The suction line of a sludge crawler must come apart between its main pipe and its intake duct. The duct also carries the crawler's working head, so the joint is structural.

Requirements for one half of the joint; both halves are alike:

- Tube on each side: stainless, 60.3 mm outside, 2 mm wall. It ends 3 mm short of the joint face.
- Rubber gasket between the faces, 1.5 mm thick before tightening.
- Bending moment across the joint: 300 N·m, from the head's weight and the tracks' push.
- Vacuum of 0.9 bar inside; oil sludge and washing water outside.
- Taken apart with ordinary spanners.
- 60 pieces a year.

Bending decides the bolts. Eight M8 on a 90 mm circle see at most 4 × 300 / (8 × 0.09) = 1.7 kN each, well within an M8's clamping force.

The circle also leaves room to work. A bolt head's corner stays about 7 mm from the tube, which is space for the outer weld, and the 112 mm rim still supports the whole head. The 9 mm holes straddle the flange's axes, at 22.5° from them.

The ring is stainless 316 like the tube, 12 mm thick, turned from hollow bar and drilled in a jig so that any two match. Its 60.6 mm bore slips over the tube. With the tube set back 3 mm, a second weld fits inside the bore without standing above the gasket's face.

CAD program (FreeCAD, mm):

```python
"""Pipe flange."""

import FreeCAD as App
import Part
from FreeCAD import Vector
from math import cos, radians, sin

CLEAR = {3: 3.2, 4: 4.5, 5: 5.5, 6: 6.6, 8: 9, 10: 11, 16: 17}
EDGE = 0.5  # lead-in on turned corners


def polar(r, angle, about=(0, 0)):
    return (about[0] + r * cos(radians(angle)), about[1] + r * sin(radians(angle)))


def circle_of(r, count, start=0):
    return [polar(r, start + 360 * k / count) for k in range(count)]


def steps(start, *runs, bore=False, edge=EDGE):
    """The (radius, z) outline of a stepped shaft or bore, from runs of (diameter, z at its end), with chamfered corners."""
    way, line, z0 = (1 if bore else -1), [], start
    for k, (d, z1) in enumerate(runs):
        proud = [not 0 <= n < len(runs) or way * (runs[n][0] - d) > 2 * edge for n in (k - 1, k + 1)]
        line += [(d / 2 + way * edge, z0), (d / 2, z0 + edge)] if proud[0] and edge else [(d / 2, z0)]
        line += [(d / 2, z1 - edge), (d / 2 + way * edge, z1)] if proud[1] and edge else [(d / 2, z1)]
        z0 = z1
    return line


PIPE_D = 60.3
FLANGE_D = 112
FLANGE_T = 12
FLANGE_BOLTS = circle_of(45, 8, 22.5)
PIPE_FLANGE = steps(0, (FLANGE_D, FLANGE_T), edge=1), steps(0, (PIPE_D + 0.3, FLANGE_T), bore=True)


def half_section(outside, inside=()):
    """Half the cut through a turned piece. A bore that stops short of the far end is blind."""
    first, last = outside[0][1], outside[-1][1]
    back = list(inside)[::-1] if inside and inside[-1][1] >= last else [(0, last), (0, inside[-1][1] if inside else first), *list(inside)[::-1]]
    points = [Vector(r, 0, z) for r, z in [*outside, *back]]
    return Part.Face(Part.makePolygon(points + points[:1]))


def make_pipe_flange():
    flange = half_section(*PIPE_FLANGE).revolve(Vector(0, 0, 0), Vector(0, 0, 1), 360)
    holes = [Part.makeCylinder(CLEAR[8] / 2, FLANGE_T + 2, Vector(x, y, -1)) for x, y in FLANGE_BOLTS]
    return flange.cut(holes)


result = make_pipe_flange()
Part.show(result)
```
